At the free end of a flexible vacuum leg sits a flange that only the bellows carries. From its sealing face backwards it must offer an ISO 2861 KF50 end (75 mm outside, recess 52.2 × 2.5 mm, rim 3 mm, back 15°) and leave 13 mm for the customer's clamp, with nothing over 57 mm across behind the taper. The bellows' flat end rim, 0.15 mm thick, 50 mm inside and 58 mm outside, lies 16.5 mm behind the face. It pulls with 263 N under vacuum. The inside must not trap gas or wash water, and 2,000 pieces are made a year.

The clamp and the bellows compete for the same 16.5 mm. The tapered back runs down to a 55.5 mm neck, which stays straight to 14.25 mm from the face. Only then does a 45° cone rise to the 58 mm bead for the bellows. The outside passes 57 mm at 15 mm, so the clamp has its 13 mm.

The bead is 1 mm wide and as large as the bellows' rim, so the two edges can be welded together from outside. The rim rests on a 1 mm land; inside it the face drops by 0.6 mm toward the 50 mm bore and leaves the lap open to pumping and washing.

One piece of 304L, turned from hollow bar, saves a seam between flange and neck. The neck's wall is 2.75 mm. Sealing face and recess are finished in one chucking.

The part in FreeCAD (millimetres):

```python
"""Hub flange."""

import math

import FreeCAD as App
import Part
from FreeCAD import Vector

kf50_d, kf50_recess = 75, 52.2
rim, recess_depth, back_angle = 3, 2.5, 15
back_slope = math.tan(math.radians(back_angle))
edge_break = 0.3
bore = 50
bead_d, bead_wide = 58, 1
bead_land, bead_relief = 1, 0.6  # inside its land the end face falls away, so the lap traps no gas
neck_d, hub_length = 55.5, 16.5


def back_height(outside, d):
    """Thickness of a KF flange at diameter d of its tapered back."""
    return rim + (outside - d) / 2 * back_slope


def kf_outline(outside, recess, back_d):
    """(r, z) from the recess over sealing face and rim up the tapered back."""
    r = outside / 2
    return [(recess / 2, recess_depth), (recess / 2, edge_break), (recess / 2 + edge_break, 0),
            (r - edge_break, 0), (r, edge_break), (r, rim - edge_break),
            *[(d / 2, back_height(outside, d)) for d in (outside - 2 * edge_break, back_d)]]


def bead_outline(d, length):
    """(r, z) from a neck of diameter d over the bead to the end face."""
    r, under = bead_d / 2, length - bead_wide
    return [(d / 2, under - (r - d / 2)), (r, under), (r, length)]


def bead_face(length):
    """(r, z) from the land that the bellows' rim lies on down to the bore."""
    return [(bead_d / 2 - bead_land, length), (bore / 2, length - bead_relief)]


def bore_mouth(d):
    """(r, z) over the broken edge of a bore of diameter d to the floor of the recess."""
    return [(d / 2, recess_depth + edge_break), (d / 2 + edge_break, recess_depth)]


hub_outline = [*kf_outline(kf50_d, kf50_recess, neck_d), *bead_outline(neck_d, hub_length), *bead_face(hub_length),
               *bore_mouth(bore)]

points = [Vector(r, 0, z) for r, z in hub_outline]
profile = Part.Face(Part.makePolygon(points + points[:1]))
piece = profile.revolve(Vector(0, 0, 0), Vector(0, 0, 1), 360)

result = piece
Part.show(result)
```
